An operator clamps the lid of a glue tank with this nut, by hand and without tools, several times a day.

Datum: the lid's flat top, on the bolt's axis. The M12 bolt comes up through a slot 13 mm wide, open on one side and rounded about the bolt on the other, and ends 21 mm above the lid. A round cross handle, 7.9 mm thick and 85 mm long, will be joined to the nut's top for good. At full tank pressure the bolt pulls 6.4 kN. The lid is bare aluminium, and the nut turns on it under load. Fingers must fit between handle and lid.

The tank stands in a workshop. One nut per tank, 300 a year.

I make it a plain sleeve, 22 mm across and 58 mm long, so the handle sits 58 mm above the lid and a hand closes round it.

The diameter comes from the slot. Over a 13 mm slot with one round end, a 22 mm face still has about 150 mm² to bear on inside its chamfer, so 6.4 kN presses the aluminium with some 43 MPa. The lower edge has a 0.5 mm chamfer, so that it does not dig in as it turns.

The M12 thread is blind and 30 mm deep. The bolt fills 21 mm of it, 1.75 diameters, and the other 9 mm let the nut go down without reaching the bottom. The closed top gives the handle solid metal to be welded to, which is why I choose S235. The sleeve is turned, drilled and tapped in one chucking, so that its face is square to the thread.

The part in FreeCAD (millimetres):

```python
"""Clamp nut."""

import FreeCAD as App
import Part
from FreeCAD import Vector

SLEEVE_D = 22
SLEEVE_L = 58

# M12 coarse thread, drilled two pitches deeper
d, pitch, depth, runout = 12, 1.75, 30, 2
core = round(d - pitch + 0.001, 1)
deep = depth + runout * pitch

part = Part.makeCylinder(SLEEVE_D / 2, SLEEVE_L)
part = part.makeChamfer(0.5, [e for e in part.Edges if e.CenterOfMass.z < 0.001])

thread = Part.makeCylinder(d / 2, depth)
drill = Part.makeCylinder(core / 2, deep)
tip = Part.makeCone(core / 2, 0, 0.3 * core, Vector(0, 0, deep))
tool = thread.multiFuse([drill, tip]).removeSplitter()

result = part.cut(tool).removeSplitter()
Part.show(result)
```
